One rail runs front to back under each side of a refrigerator cabinet 565 mm deep and joins it to its feet. Positions: out from the centreline, back from the cabinet's front, up from the floor.
- Side skin: inner face 296.4 out. Bottom panel: underside 90.5 up.
- Two M10 feet, 277 out, 54 from front and rear, seating 36 up; 50 mm long corner brackets lead their load into an upright wall.
- Machine tray: reaches 265 out, underside 37.5 up; 3.5 mm screws from below, 256 out, 390 and 490 back.
- Front grille: 3.5 mm tapping screws from below, 254 out, 16 back.
- Right side only: a 6 mm hinge bracket under the bottom panel, 267 to 291 out, with M5 bolts 279 out, 20 and 100 back, driven from below; an M4 earth stud 277 out, 465 back.
- Loaded refrigerator: 254 kg on four feet (86 kg of its own, and 235 N on each of seven shelves).
- 6,000 a year.

The rail has to be a beam, a seat for the tray and a mount for the hinge. A channel that opens inward does all three: a 54.5 mm web against the side skin, a 50 mm lower flange for feet and tray, and a 29 mm upper flange under the bottom panel.

It is laser-cut and folded from 1.5 mm steel. Half the weight, 1,250 N spread between feet 457 mm apart, gives 1,250 × 457/8 = 71,400 N·mm. On a section modulus of about 3,100 mm³ that is 23 MPa, so strength is ample; the gauge also gives the grille's tapping screws some thread.

One part serves both sides. The tray and grille holes are repeated from the other end, so the rail can be turned round; the hinge and stud holes then go unused on the left. Below each hinge bolt, a 14 mm hole in the lower flange lets bolt and socket through.

CAD program (FreeCAD, mm):

```python
"""Base rail."""

import FreeCAD as App
import Part
from FreeCAD import Vector

HANDS = (-1, 1)
WIDTH = 594
DEPTH = 565
SKIN = 0.6
PANEL = 0.8
HEAVY = 1.5
SIDE = WIDTH / 2
BASE_Z = 36
UNDER_Z = 90.5
FOOT_X = 277
FEET = [(s * FOOT_X, y, BASE_Z) for s in HANDS for y in (54, DEPTH - 54)]
PILOT, CLEAR = 2.7, 4  # holes for 3.5 tapping screws
LOWER_BRACKET, BRACKET_XS, BRACKET_Z = 6, (267, 291), UNDER_Z - HEAVY
TAPPED_PITCH = 80
TAPPED_Y = 60
RAIL_STUD = (FOOT_X, 465, BASE_Z)
TRAY_SCREWS = [(s * 256, y, BASE_Z) for s in HANDS for y in (390, 490)]
GRILLE_SCREWS = [(s * 254, 16, BASE_Z - PANEL) for s in HANDS]
LOWER_SCREWS = [(sum(BRACKET_XS) / 2, TAPPED_Y + s * TAPPED_PITCH / 2, BRACKET_Z - LOWER_BRACKET) for s in HANDS]


def pierce(shape, places, d, reach=5):
    """Holes through whatever lies within reach of each place."""
    return shape.cut([Part.makeCylinder(d / 2, 2 * reach, Vector(x, y, z - reach)) for x, y, z in places])


def bend(shape, x, radius):
    """Round the long edges at x."""
    edges = [e for e in shape.Edges if e.Length > DEPTH / 2 and abs(e.CenterOfMass.x - x) < 0.01]
    return shape.makeFillet(radius, edges)


# Bent sheet: each inside radius is the thickness
start, end = 8, DEPTH - 8
outer = SIDE - SKIN
inner = outer - HEAVY
corners = [
    (246, BASE_Z),
    (outer, BASE_Z),
    (outer, UNDER_Z),
    (BRACKET_XS[0], UNDER_Z),
    (BRACKET_XS[0], UNDER_Z - HEAVY),
    (inner, UNDER_Z - HEAVY),
    (inner, BASE_Z + HEAVY),
    (246, BASE_Z + HEAVY),
]
section = Part.makePolygon([Vector(x, start, z) for x, z in corners + corners[:1]])
rail = Part.Face(section).extrude(Vector(0, end - start, 0))
rail = bend(rail, outer, 2 * HEAVY)
rail = bend(rail, inner, HEAVY)

rail = pierce(rail, FEET, 11)
rail = pierce(rail, [RAIL_STUD], CLEAR)
rail = pierce(rail, LOWER_SCREWS, 5.5, 10)
rail = pierce(rail, [(x, y, BASE_Z) for x, y, _ in LOWER_SCREWS], 14)  # for the hinge bolts and their socket
for places, d in ((TRAY_SCREWS, CLEAR), (GRILLE_SCREWS, PILOT)):
    rail = pierce(rail, [(x, y, z) for x, at_y, z in places for y in (at_y, DEPTH - at_y)], d)

result = rail
Part.show(result)
```
